Inside a drone's hub, each arm's socket must be tied to two horizontal plates, so that the plates take the arm's bending.

- Datum: hub axis and arm axis; x runs along the arm, z up.
- The socket's inner end is at x = 128, with a 34 mm bore open for 28 mm.
- The upper plate's underside lies at z = 0, the lower one's at z = −31. Each takes two M4 screws from above at y = ±17: at x = 114 in the upper plate, x = 101 in the lower.
- Moment from the arm: 31 N m, reversing.
- A flat sleeve, 12 × 5 mm, with two leads and a 3 mm signal lead rise from the floor between the two screw lines and go out through the socket.
- A tongue on the hub's web below the socket, 25.6 mm wide and from z = −32 to −28, reaches in to x = 116 and can set the angle.
- 360 a year.

31 N m over 31 mm means up to 1,000 N at each plate, 500 N a screw. The shape is a flange with two legs, milled from solid 6061-T6, so that no joint lies in the corner where the moment turns into the plates.

A spigot, 33.6 mm across and 20 mm long, is bonded in the socket. With its 30 mm bore it sees 31 N m / 1,357 mm³ = 23 MPa. The flange is 8 mm thick.

Each leg is 8 mm wide. Its top carries the upper plate, and a shelf 8 mm thick carries the lower one, so both are screwed down from above. The 26 mm gap passes the leads and fits the hub's tongue with 0.2 mm each side.

The inner corners at the two plates have a 1.5 mm radius. So have the corners at the legs' roots, where the moment reverses and a sharp corner could start a crack: under the flange at x = 120, z = −20, and between legs and flange at x = 120, y = ±13. The radii between legs and flange stop at the flange's underside, so the hub's tongue keeps its 26 mm gap, and the flange's 25 mm hole trims them near the socket's axis. Where the radii end at y = ±13, z = −20, 3 mm of edge stays square on each leg. This is a weak spot: the lower plate's 500 N bends the leg 11 mm below the edge, and with a section of 8 × 10.5 mm that gives 5,500 N mm / 147 mm³ = 37 MPa, upright and so across the edge, before the notch raises it. With these radii I expect about 130 MPa at the legs' roots, and perhaps more at the square edges; both are still to be tested, under the reversing moment and with a search for cracks at those edges.

The model, in build123d:

```python
"""Socket bracket. Bonded into a socket's tail; the tray is screwed onto its two legs, and the deck onto their shelves"""

from build123d import *

GLUE = 0.4  # play on the diameter of a bonded sleeve
STUB_R = 168
DECK_Z = -31
TRAY_Z = 0
DECK_SCREW_X, TRAY_SCREW_X, LEG_Y, LEG_T = 101, 114, 17, 8  # along and across each arm
BRACKET_L, BRACKET_BORE, BRACKET_FLANGE_T, BRACKET_THROAT = 20, 30, 8, 25
BRACKET_TAP, BRACKET_EDGE, BRACKET_ROOT = 9, 0.5, 1.5
SHELF_XS, SHELF_T, HEEL_Z = (96, 109.5), 8, -20
SLEEVE_L = 40  # length of the socket's tail, inward from STUB_R to its inner end
TAIL_R = STUB_R - SLEEVE_L
SOCKET_BORE = 34
UP = (Align.CENTER, Align.CENTER, Align.MIN)
DOWN = (Align.CENTER, Align.CENTER, Align.MAX)
ALONG = Rot(0, 90, 0)  # turns a piece's z along the arm
BRACKET_R, BRACKET_X, BRACKET_SPIGOT_D = LEG_Y + LEG_T / 2, TAIL_R - BRACKET_FLANGE_T, SOCKET_BORE - GLUE


def bracket_face():
    """The bracket seen along its arm, drawn in y and z."""
    with BuildSketch() as face:
        Circle(BRACKET_R)
        Rectangle(2 * BRACKET_R, SHELF_T - DECK_Z, align=(Align.CENTER, Align.MAX))
    return face.sketch


face, (toe, step), foot, gap = bracket_face(), SHELF_XS, DECK_Z - SHELF_T, 2 * LEG_Y - LEG_T
with BuildSketch() as side:
    Polygon((toe, foot), (BRACKET_X, foot), (BRACKET_X, HEEL_Z), (TAIL_R, HEEL_Z), (TAIL_R, BRACKET_R), (BRACKET_X, BRACKET_R),
            (BRACKET_X, TRAY_Z), (step, TRAY_Z), (step, DECK_Z), (toe, DECK_Z), align=None)
    fillet([side.vertices().sort_by_distance(corner)[0] for corner in ((BRACKET_X, TRAY_Z), (step, DECK_Z), (BRACKET_X, HEEL_Z))], BRACKET_ROOT)
with BuildPart() as bracket:
    extrude(Plane.XZ * side.sketch, BRACKET_R, both=True)
    extrude(Plane.YZ * face, TAIL_R, mode=Mode.INTERSECT)
    with Locations(Pos(TAIL_R, 0, 0) * ALONG):
        Cylinder(BRACKET_SPIGOT_D / 2, BRACKET_L, align=UP)
    chamfer(bracket.faces().sort_by(Axis.X)[-1].edges(), BRACKET_EDGE)
    with Locations(Pos(TAIL_R + BRACKET_L, 0, 0) * ALONG):
        CounterBoreHole(BRACKET_THROAT / 2, BRACKET_BORE / 2, BRACKET_L + BRACKET_FLANGE_T / 2, BRACKET_L + 2 * BRACKET_FLANGE_T)  # on past the radii at the legs' roots
    with BuildSketch(Plane.XY.offset(HEEL_Z)):  # the leads rise between the legs, which are rounded into the flange
        with Locations((BRACKET_X, 0)):
            RectangleRounded(TAIL_R, gap, BRACKET_ROOT, align=(Align.MAX, Align.CENTER))
    extrude(amount=2 * BRACKET_R, mode=Mode.SUBTRACT)
    with Locations((TAIL_R, 0, HEEL_Z)):  # below the flange the gap keeps its full width, for the hub's tongue
        Box(TAIL_R, gap, -foot, align=(Align.MAX, Align.CENTER, Align.MAX), mode=Mode.SUBTRACT)
    for x, z, depth in ((TRAY_SCREW_X, TRAY_Z, BRACKET_TAP + 2), (DECK_SCREW_X, DECK_Z, SHELF_T)):
        with Locations((x, LEG_Y, z), (x, -LEG_Y, z)):
            Cylinder(2, depth, align=DOWN, mode=Mode.SUBTRACT)

result = bracket.part
```
